An 80 mm rod of sealed glass-epoxy slides through the ceiling of a spray booth. This part steadies it there.

- Housing: an aluminium bore of 92 mm, with a ledge below and a snap ring above, 48 mm apart.
- The rod strokes 1,500 mm at 750 mm/s. Rails above guide it, so this part sees only the sway, about 50 N sideways.
- The housing is centred on the rod before it is screwed down.
- No oil or grease may reach the booth below. A wiper takes most of the overspray off the rod first.
- The rod is an electrical insulator, and its surface must not be scored.
- Solvent vapour can occur on both sides of the ceiling. The housing is earthed through its screws and the base plate.

One for each machine, 40 a year.

No lubricant is allowed and the rod must not be scratched, so the bush has to be soft and slide dry. PTFE does both. Plain PTFE would charge as the rod rubs through it, though, and a spark could light solvent vapour. It must therefore be a conductive grade, filled with carbon black, which is still soft and drains its charge into the earthed housing. Carbon that rubs off cannot bridge the rod, because the 270 mm next to the head never enter the bush in the normal stroke. Turning it from tube suits the small number.

The load is light: 50 N on 80 x 48 mm is 0.013 MPa, or 0.01 MPa m/s at full speed. The rails do the guiding, and a close bush would fight them. I bore it to 80.6 mm, which leaves 0.3 mm all round the rod.

The outside is 92.08 mm, a light press into the housing. Even if all of that passes to the bore, 0.5 mm of play remains. At 48 mm long it fills the space between ledge and snap ring, so the stroke cannot drag it along. All edges have 1 mm chamfers, which help it into the housing and lead the rod in.

CAD program (OpenSCAD, mm):

```openscad
// Rod bush.

$fn = 192;

ROD_BUSH_D = 92;
ROD_BUSH_L = 48;
ROD_D = 80;

// Section (radius, z) of a ring with all four corners chamfered by edge.
module ring_section(inside, outside, length, edge) {
    polygon([
        [inside / 2 + edge, 0],
        [outside / 2 - edge, 0],
        [outside / 2, edge],
        [outside / 2, length - edge],
        [outside / 2 - edge, length],
        [inside / 2 + edge, length],
        [inside / 2, length - edge],
        [inside / 2, edge]
    ]);
}

module bush() {
    rotate_extrude()
        ring_section(ROD_D + 0.6, ROD_BUSH_D + 0.08, ROD_BUSH_L, 1);
}

bush();
```
